- Holds one axle bearing of a rail cart's wheel in a steel cheek plate.
- Datum: the axle's axis and the cheek's machined face; plus is away from the wheel.
- Cheek: 22 mm thick, with a round saddle 170 mm wide that is open below. Four M20 threads at ±112 mm lengthwise and ±45 mm in height.
- Bearing: 140 mm outside, from -12 to +21. It needs 0.5 mm of float each way.
- Seal: 100 x 120 x 12, on an axle surface from -35 to -12.
- The turning hub ends at -35.
- Cap: 190 mm across, with a spigot 9.5 mm long in the bearing's bore. Four M10 bolts on a 166 mm circle reach in up to 18 mm.
- The axis is 150 mm above the rail; keep 40 mm clear.
- Load: 18.5 kN, upward from the bearing.
- 480 a year.

The saddle should carry the load, not the bolts. A 170 mm spigot, 30 mm long, fills it: 18,500 / (170 x 22) = 4.9 MPa. A 20 mm flange lies on the cheek's face, with four 22 mm holes.

The shape is a stepped ring with a wide flange. Turned from solid it would be mostly chips, and 480 a year pay for a foundry pattern. Ductile iron also takes knocks from the track.

Both ends are turned. The 140 mm bore starts at -12.5 and ends at +31, so the cap's spigot leaves the bearing 0.5 mm each way. A 112 mm throat divides it from the 120 mm seal seat at the wheel end. The M10 holes are 26 mm deep.

A full 280 mm flange would come within 10 mm of the rail. It is cut flat 98 mm from the axis, which leaves 52 mm and still clears the 190 mm barrel.

The model, in CadQuery:

```python
"""Bearing housing. z runs along the axle from the wheel's middle, so the cheek's machined face lies at z = 90; x points down."""

import math
import cadquery as cq

CHEEK_FACE = 90
SLIP = 0.06
BEARING_OD = 140
BEARING_W = 33
BEARING_AT = 78
BEARING_END = BEARING_AT + BEARING_W
SEAL_OD = 120
SEAL_W = 12
HOUSING_THROAT = 112
SPIGOT_D, SPIGOT_FROM, HOUSING_D, HOUSING_FLANGE_D, HOUSING_FLANGE_T, HOUSING_FLAT = 170, 60, 190, 280, 20, 98
HOUSING_END, HOUSING_BOLT, HOUSING_BOLTS = BEARING_END + 10, 20, (90, 224)  # bolts apart, upright and lengthwise
CAP_PCD = 166
CAP_BOLT = 10
CAP_TAP = 26
END_FLOAT = 0.5  # on each side of an outer ring, so that the cheeks cannot pinch the bearings
CLEAR = {3: 3.4, 5: 5.5, 6: 6.6, 8: 9, 10: 11, 12: 13.5, 16: 17.5, 20: 22}


def broken(*corners):
    """A half section as (radius, z) points; a third number chamfers that corner."""
    points = []
    for before, here, after in zip(corners[-1:] + corners, corners, corners[1:] + corners):
        for other in (before, after) if len(here) == 3 else ():
            share = here[2] / math.dist(here[:2], other[:2])
            points.append((here[0] + (other[0] - here[0]) * share, here[1] + (other[1] - here[1]) * share))
        points += [here] if len(here) == 2 else []
    return points


HOUSING = broken((SEAL_OD / 2, SPIGOT_FROM, 1), ((SPIGOT_D - SLIP) / 2, SPIGOT_FROM, 2), ((SPIGOT_D - SLIP) / 2, CHEEK_FACE), (HOUSING_FLANGE_D / 2, CHEEK_FACE, 1),
                 (HOUSING_FLANGE_D / 2, CHEEK_FACE + HOUSING_FLANGE_T, 2), (HOUSING_D / 2, CHEEK_FACE + HOUSING_FLANGE_T), (HOUSING_D / 2, HOUSING_END, 1),
                 (BEARING_OD / 2, HOUSING_END, 1), (BEARING_OD / 2, BEARING_AT - END_FLOAT), (HOUSING_THROAT / 2, BEARING_AT - END_FLOAT),
                 (HOUSING_THROAT / 2, SPIGOT_FROM + SEAL_W + 0.5), (SEAL_OD / 2, SPIGOT_FROM + SEAL_W + 0.5))

housing = cq.Workplane("XZ").polyline(HOUSING).close().revolve(360, (0, 0, 0), (0, 1, 0))

# flat for ground clearance
housing = housing.cut(
    cq.Workplane("XY", origin=(HOUSING_FLAT, 0, SPIGOT_FROM))
    .box(HOUSING_FLANGE_D, HOUSING_FLANGE_D, HOUSING_END - SPIGOT_FROM, centered=(False, True, False))
)

housing = housing.cut(
    cq.Workplane("XY", origin=(0, 0, CHEEK_FACE + HOUSING_FLANGE_T))
    .rarray(*HOUSING_BOLTS, 2, 2)
    .circle(CLEAR[HOUSING_BOLT] / 2)
    .extrude(-HOUSING_FLANGE_T)
)

housing = housing.cut(
    cq.Workplane("XY", origin=(0, 0, HOUSING_END))
    .polarArray(CAP_PCD / 2, 45, 360, 4)
    .circle(CAP_BOLT / 2)
    .extrude(-CAP_TAP)
)

result = housing
```
